Behind two of the gimbal's motors sits a round drive board that needs a lid. Measure from the flat back of the motor's carrier, which is 50 mm in diameter.

The board, 45 mm across, stands on washers from 0.5 to 1.5 behind that face. Its parts and wires rise to 6.5. Three M3 threads in the carrier lie on a radius of 18, at 60, 180 and 300 degrees. The same screws must clamp the board and hold the lid. Their heads will be hidden by a stick-on disc, 44 mm across and 0.5 thick, which should not have an exposed edge.

The lid keeps off rain and knocks; the board itself is lacquered. It moves with the camera, so keep it light. Eighty a year.

This is a thin cup with posts inside, light and only knocked, so I print it in PA12 powder. Walls and roof are 1.6 mm.

The cup matches the carrier's 50 mm. Its roof begins 6.9 mm behind the face, just clear of the wires, and its outside is at 8.5. Round the edge a rim rises another 0.5 mm. It forms a recess of 44.6 mm for the disc, whose edge is then level with the rim and cannot be picked at.

Three posts, 7 mm thick, reach down to the board's back at 1.5. Each screw passes through its post, so tightening it presses the board on its washers and holds the cap in one go. An M3 countersink is deeper than the 1.6 mm roof, so the roof is thickened to 3 mm over 9.2 mm round each screw. The outer edge is rounded by 2 mm.

The model, in build123d:

```python
"""Motor cap. The carrier's back lies on z = 0; what is behind it has negative z, so the roof is at the bottom."""

import math
from build123d import *

CLEAR = {2: 2.4, 2.5: 2.9, 3: 3.4, 4: 4.5, 5: 5.5, 6: 6.6, 8: 9}
SUNK_HEAD = 2.24  # ISO 10642 head, in thread diameters
PRINT_PLAY = 0.3
CAN_D = 50
CAP_H = 8.5
CAP_DISC, CAP_EDGE = (44, 0.5), 0.7
CAP_FIX_R = 18
CAP_WALL = 1.6
CAP_FIX = [(CAP_FIX_R * math.cos(math.radians(a)), CAP_FIX_R * math.sin(math.radians(a))) for a in (60, 180, 300)]
DRIVE_BOARD = (45, 1)
BOARD_LIFT = 0.5
UP = (Align.CENTER, Align.CENTER, Align.MIN)
DOWN = (Align.CENTER, Align.CENTER, Align.MAX)
CUT = Mode.SUBTRACT


def outline(points, plane=Plane.XZ):
    """A polygon on that plane; a third number rounds its corner."""
    with BuildSketch(plane) as sketch:
        Polygon(*[p[:2] for p in points], align=None)
        for p in points:
            if len(p) > 2:
                fillet(sketch.vertices().sort_by_distance((*p[:2], 0))[0], p[2])
    return sketch.sketch


def at_z(points, z):
    return [(x, y, z) for x, y in points]


def bore(profile, points, way):
    """Takes a round tool of that half section (radius, depth) out at each point."""
    with BuildPart(mode=Mode.PRIVATE) as tool:
        revolve(outline([(0, 0), *profile]), Axis.Z)
    with Locations([Plane(p, z_dir=way).location for p in points]):
        add(tool.part, mode=CUT)


def sunk(size, depth, points, way=(0, 0, -1)):
    head, r = SUNK_HEAD * size / 2, CLEAR[size] / 2
    bore([(head, 0), (r, head - r), (r, depth), (0, depth)], points, way)


BOARD_TOP = BOARD_LIFT + DRIVE_BOARD[1]

r, recess, rim = CAN_D / 2, CAP_DISC[0] / 2 + PRINT_PLAY, -CAP_H - CAP_DISC[1]
with BuildPart() as cap:
    revolve(outline([(0, -CAP_H), (recess, -CAP_H), (recess, rim), (r, rim, 2), (r, -CAP_EDGE), (r - CAP_EDGE, 0), (r - CAP_WALL, 0), (r - CAP_WALL, CAP_WALL - CAP_H), (0, CAP_WALL - CAP_H)]), Axis.Z)
    with Locations(at_z(CAP_FIX, -BOARD_TOP)):
        Cylinder(3.5, CAP_H - BOARD_TOP - 1, align=DOWN)
    with Locations(at_z(CAP_FIX, -CAP_H)):
        Cylinder(4.6, 3, align=UP)
    sunk(3, CAP_H, at_z(CAP_FIX, -CAP_H), (0, 0, 1))

result = cap.part
```
